- Links the piston of an air gripper to its two jaws, opening and closing them. Datum: the face that bears on the piston; z forward along the axis.
- Piston: a 6 mm socket reaches 2.2 mm behind the datum. An M4 screw from the rear ends at z 5.5, tightened to 1.5 N m; nothing else can hold the rod against turning than the jaws.
- Bush: 8 mm bore, z 9.25 to 13.05, with a lip seal behind it. The rod enters both from the front.
- Jaws: two round noses, 4.9 mm thick, centred 4.5 mm each side of the axis at z 18.25, with flat tips 2.8 mm from the axis.
- Room round the front end: 15.5 mm diameter.
- Travel: 0.45 mm back, 4.05 mm forward.
- At 8 bar: 352 N closing, 393 N opening, possibly all on one nose.
- Yearly need: 800.

Noses that must be pushed and pulled call for a slot each, so stem and head are one piece: a 7.97 mm stem and a 15 mm spool with two cross slots 5 mm wide. The 5 mm web between them stands 0.3 mm from the noses' flat tips and stops the rod turning when the piston screw is tightened.

Behind the slots there is room for a 2 mm flange, which comes within 0.25 mm of the bush when fully back. It takes the opening push. The front flange, 4 mm thick, takes the gripping pull.

A 5.97 mm spigot, 2 mm long, centres the piston. Its M4 thread is 9 mm deep, so the screw can't bottom. A 0.6 mm taper leads the stem through the seal.

Seal, bush and noses all rub, so I use 420 stainless, turned from bar, slotted, induction hardened and ground. A 7.4 mm relief behind the head lets the wheel run out.

The model, in build123d:

```python
"""Rod. Stem and spool in one: the slots of the spool push both noses forward to open, and pull them back to close."""

import math
from build123d import *

EDGE = 0.3  # broken edges and small lead-ins
RUNNING_PLAY = 0.03  # off the diameter of pins and rod
DRILL_POINT = 140
TAP_DRILL = {2.5: 2.05, 3: 2.5, 4: 3.3, 5: 4.2}
BODY_L = 40
PIVOT_Z = 32
STROKE = 4.5
WALL_Z = 20  # inside of the front wall
LAND_W = 0.8
STOP_H = 0.3
GUIDE_GROOVE_W = 2.5
RING_GROOVE_W = 2.4
STEP_Z = 5.7
SOCKET_D = 6
SCREW_D = 4
GUIDE_GROOVE_Z = STOP_H + LAND_W
RING_GROOVE_Z = GUIDE_GROOVE_Z + GUIDE_GROOVE_W + LAND_W
PISTON_L = RING_GROOVE_Z + RING_GROOVE_W + LAND_W + STOP_H
CLOSED_Z = WALL_Z - STROKE - PISTON_L  # the piston's rear face on the cap
BACK = 0.45
PISTON_Z = CLOSED_Z + BACK
HEAD_D = 15
HEAD_RECESS = 1.5  # behind the front of the clevis
ROD_D = 8
SPOOL_W, SPOOL_ROOT, FLANGE_T = 5, 0.5, 2  # a cross slot for each nose
WEB_T = 5  # between the slots; the flat tips of the noses hold it against the torque of the piston screw
WEB_D = 14  # a shallow groove with sloping sides bevels the mouths of the slots
SPIGOT_L = 2
ROD_THREAD_L, ROD_DRILL_L, ROD_THREAD_EDGE = 9, 11, 0.2
RELIEF_D, RELIEF_W = 7.4, 0.9  # run-out for the grinding wheel
ROD_LEAD_L = 0.6  # lead-in for the rod seal
ROD_Z = PISTON_Z + STEP_Z
SPOOL_Z = PIVOT_Z - SPOOL_W / 2 - ROD_Z
FLANGE_Z = SPOOL_Z - FLANGE_T
ROD_L = BODY_L - HEAD_RECESS - ROD_Z
UP = (Align.CENTER, Align.CENTER, Align.MIN)


def rim(piece, diameter, z):
    """The edges round the z axis of that diameter, at that height."""
    circles = piece.edges().filter_by(GeomType.CIRCLE)
    return circles.filter_by(lambda e: abs(e.radius - diameter / 2) < 1e-3 and (e.arc_center - Vector(0, 0, z)).length < 1e-3)


def point_length(diameter):
    """The cone that a drill leaves at the end of its hole."""
    return diameter / 2 / math.tan(math.radians(DRILL_POINT / 2))


stem_r = (ROD_D - RUNNING_PLAY) / 2
spigot_d = SOCKET_D - RUNNING_PLAY
near, far, slope = SPOOL_Z - EDGE, SPOOL_Z + SPOOL_W + EDGE, (HEAD_D - WEB_D) / 2
with BuildPart() as rod:
    with BuildSketch(Plane.XZ):
        Polygon((0, -SPIGOT_L), (spigot_d / 2, -SPIGOT_L), (spigot_d / 2, 0), (stem_r - EDGE, 0), (stem_r, ROD_LEAD_L),
                (stem_r, FLANGE_Z - RELIEF_W), (RELIEF_D / 2, FLANGE_Z - RELIEF_W), (RELIEF_D / 2, FLANGE_Z),
                (HEAD_D / 2, FLANGE_Z), (HEAD_D / 2, near), (WEB_D / 2, near + slope), (WEB_D / 2, far - slope), (HEAD_D / 2, far),
                (HEAD_D / 2, ROD_L), (0, ROD_L), align=None)
    revolve(axis=Axis.Z)
    chamfer(rim(rod, HEAD_D, FLANGE_Z) + rim(rod, HEAD_D, ROD_L) + rim(rod, spigot_d, -SPIGOT_L), EDGE)
    with BuildSketch(Plane.XZ):  # slots of the noses
        with Locations(*[(side * (WEB_T + HEAD_D) / 2, SPOOL_Z + SPOOL_W / 2) for side in (-1, 1)]):
            RectangleRounded(HEAD_D, SPOOL_W, SPOOL_ROOT)
    extrude(amount=HEAD_D, both=True, mode=Mode.SUBTRACT)
    with Locations((0, 0, -SPIGOT_L)):  # thread of the piston screw
        Cylinder(SCREW_D / 2, ROD_THREAD_L, align=UP, mode=Mode.SUBTRACT)
        Cylinder(TAP_DRILL[SCREW_D] / 2, ROD_DRILL_L, align=UP, mode=Mode.SUBTRACT)
    chamfer(rim(rod, SCREW_D, -SPIGOT_L), ROD_THREAD_EDGE)
    with Locations((0, 0, ROD_DRILL_L - SPIGOT_L)):
        Cone(TAP_DRILL[SCREW_D] / 2, 0, point_length(TAP_DRILL[SCREW_D]), align=UP, mode=Mode.SUBTRACT)

result = rod.part
```
